- Fixes a camera or tripod head, 7 kg at most, on a slider's carriage.
- Datum: the top of the carriage's pad, which has an 11 mm hole.
- The carriage is tapped 3/8"-16 right through, from 3 to 19.5 mm below the datum.
- It must serve 1/4"-20 sockets, standing 4.5 mm above the datum, and 3/8"-16 sockets, standing 7 mm above it, with no loose adaptor to lose.
- A rope may run 21.4 mm below the datum while a camera is mounted, and must not be touched.
- The head is spun down on the screw by its own base. The screw must not turn with it by accident, but must be easy to reset with a common key.
- It should be possible to sink it below the pad for transport.
- Outdoors; 5,000 a year.

One headless stud has both threads, and is wound out and turned over to change size.

The 3/8" end is 17.5 mm long and the 1/4" end 6.5 mm. With the small end 4.5 mm proud, the large thread fills the carriage's 16.5 mm and ends flush with it, about 2 mm above the rope. Turned over and 7 mm proud, the large end still has 7.5 mm engaged. Having no head, the stud can also be wound down out of the way.

A nylon pellet sits in a blind cross hole 3.2 mm from the step between the threads. There it lies inside the carriage's thread in both positions, and its drag keeps the stud as set. A 4 mm hexagon socket in the large end takes the key.

A groove 4.7 mm across and 2 mm wide ends the small thread cleanly at the step.

Stainless 303 stands rain and turns well. Both ends are turned, then the socket is broached and the pellet's hole drilled.

CAD program (build123d, mm):

```python
"""Camera screw."""

"""The 1/4"-20 end stands on z = 0, the 3/8"-16 end hangs under it."""

import math
from build123d import *

SMALL_THREAD = 6.35
SMALL_PITCH = 1.27
SMALL_END = 6.5
LARGE_THREAD, LARGE_PITCH, LARGE_END = 9.525, 1.5875, 17.5  # 3/8"-16 UNC
RELIEF_D = 4.7
RELIEF_W = 2
SOCKET_FLATS, SOCKET_DEPTH, SOCKET_PILOT_D, SOCKET_PILOT_DEPTH = 4, 4, 4.1, 5  # for a hexagon key
PELLET_D, PELLET_LENGTH, PELLET_AT, PELLET_TOP, PELLET_PRESS = 3, 2.5, 3.2, 4.5, 0.1  # nylon; it drags in the thread and keeps the stud set


def tan(degrees):
    return math.tan(math.radians(degrees))


def turned(points):
    """A solid of revolution about Z through the points (radius, z)."""
    with BuildPart() as part:
        with BuildSketch(Plane.XZ):
            Polygon(*points, align=None)
        revolve(axis=Axis.Z)
    return part.part


PELLET = Plane((PELLET_TOP - PELLET_LENGTH, 0, -PELLET_AT), z_dir=(1, 0, 0)).location

small, large, pilot, hole = SMALL_THREAD / 2, LARGE_THREAD / 2, SOCKET_PILOT_D / 2, (PELLET_D - PELLET_PRESS) / 2
tip, edge, floor = 0.7 * SMALL_PITCH, 0.7 * LARGE_PITCH, SOCKET_PILOT_DEPTH - LARGE_END
with BuildPart() as screw:
    add(turned([(0, floor + pilot * tan(20)), (pilot, floor), (pilot, -LARGE_END), (large - edge, -LARGE_END), (large, edge - LARGE_END),
                (large, -edge), (large - edge, 0), (RELIEF_D / 2, 0), (RELIEF_D / 2, RELIEF_W), (small, RELIEF_W),
                (small, SMALL_END - tip), (small - tip, SMALL_END), (0, SMALL_END)]))
    with BuildSketch(Plane.XY.offset(-LARGE_END)):
        RegularPolygon(SOCKET_FLATS / 2, 6, major_radius=False)
    extrude(amount=SOCKET_DEPTH, mode=Mode.SUBTRACT)
    with Locations(PELLET):
        add(turned([(0, -hole * tan(20)), (hole, 0), (hole, large), (0, large)]), mode=Mode.SUBTRACT)

result = screw.part
```
